In each thruster of a diving vehicle a brushed motor has to be held true in a dry 30 mm aluminium bore and lose up to 11 W into it. The motor is 23 mm across and 42 mm long, with a 10 mm pilot, three M2 holes 4.2 mm deep on an 8.5 mm radius, and a shaft that stands 8 mm out of its face; a rotor spins 0.5 mm ahead of this part and needs 5 mm of that shaft. Ahead, a plastic cup of 29.9 mm outside diameter offers an M27 x 0.75 inside thread, into which this part may enter 6 mm, and motor and cup are drawn out together; peak torque is 0.05 N m, and 450 are needed yearly.

The shaft budget fixes the front wall: 8 - 5 - 0.5 leaves 2.5 mm. The motor's screws are countersunk in it, since the rotor passes so close, and a 10 mm hole centres the pilot.

Heat asks for aluminium with large, close faces. The motor sits 21.5 mm deep in a 23.1 mm bore, and a land of 29.9 mm, 18 mm long, fills the housing. With paste in both 0.05 mm gaps, 11 W costs less than 1 K across them: 11 × 0.00005 / 0.0017 m² = 0.3 K for the outer one, with paste of 1 W/mK. I leave the metal bare, as it runs dry.

It is turned: the thread first, then the bore and pilot seat in one chucking, so that the motor sits true in both. The M27 thread ends in a relief at a shoulder 6 mm back, where the cup's end stops. The rear edge has a lead-in chamfer for the housing.

The part in CadQuery (millimetres):

```python
"""Motor sleeve."""

import cadquery as cq

SLIP = 0.1  # play of a spigot in its bore
BREAK = 0.3  # broken edge
LEAD_IN = 0.6  # chamfer on the rear edge, which leads the land into the housing
CLEAR = {2: 2.4, 3: 3.4}  # clearance holes
SINK = {2: 4.5, 3: 6.7}  # countersinks, ISO 10642
RELIEF_W = 1.5  # thread relief
TUBE_BORE = 30
CUP_L = 16
CUP_THREAD = 27
MOUNT_AT, MOUNT_FACE_T, MOUNT_L = -10, 2.5, 24
MOTOR_D = 23
MOTOR_PILOT_D = 10
MOTOR_SCREW_R = 8.5


def half_section(*corners):
    """The half section of a turned piece from its corners (diameter, z)."""
    return cq.Workplane("XZ").polyline([(d / 2, z) for d, z in corners]).close()


shoulder = -CUP_L - MOUNT_AT
sleeve = (
    half_section(
        (MOTOR_PILOT_D, 0),
        (CUP_THREAD - 2 * 0.5, 0), (CUP_THREAD, -0.5),
        (CUP_THREAD, shoulder + RELIEF_W), (CUP_THREAD - 1, shoulder + RELIEF_W), (CUP_THREAD - 1, shoulder),
        (TUBE_BORE - SLIP, shoulder),
        (TUBE_BORE - SLIP, -MOUNT_L + LEAD_IN), (TUBE_BORE - SLIP - 2 * LEAD_IN, -MOUNT_L),
        (MOTOR_D + SLIP + 2 * BREAK, -MOUNT_L), (MOTOR_D + SLIP, -MOUNT_L + BREAK),
        (MOTOR_D + SLIP, -MOUNT_FACE_T), (MOTOR_PILOT_D, -MOUNT_FACE_T))
    .revolve(360, (0, 0, 0), (0, 1, 0))
)
sleeve = (
    sleeve.copyWorkplane(cq.Workplane("XY"))
    .polarArray(MOTOR_SCREW_R, 0, 360, 3)
    .cskHole(CLEAR[2], SINK[2], 90, MOUNT_FACE_T)
)

result = sleeve
```
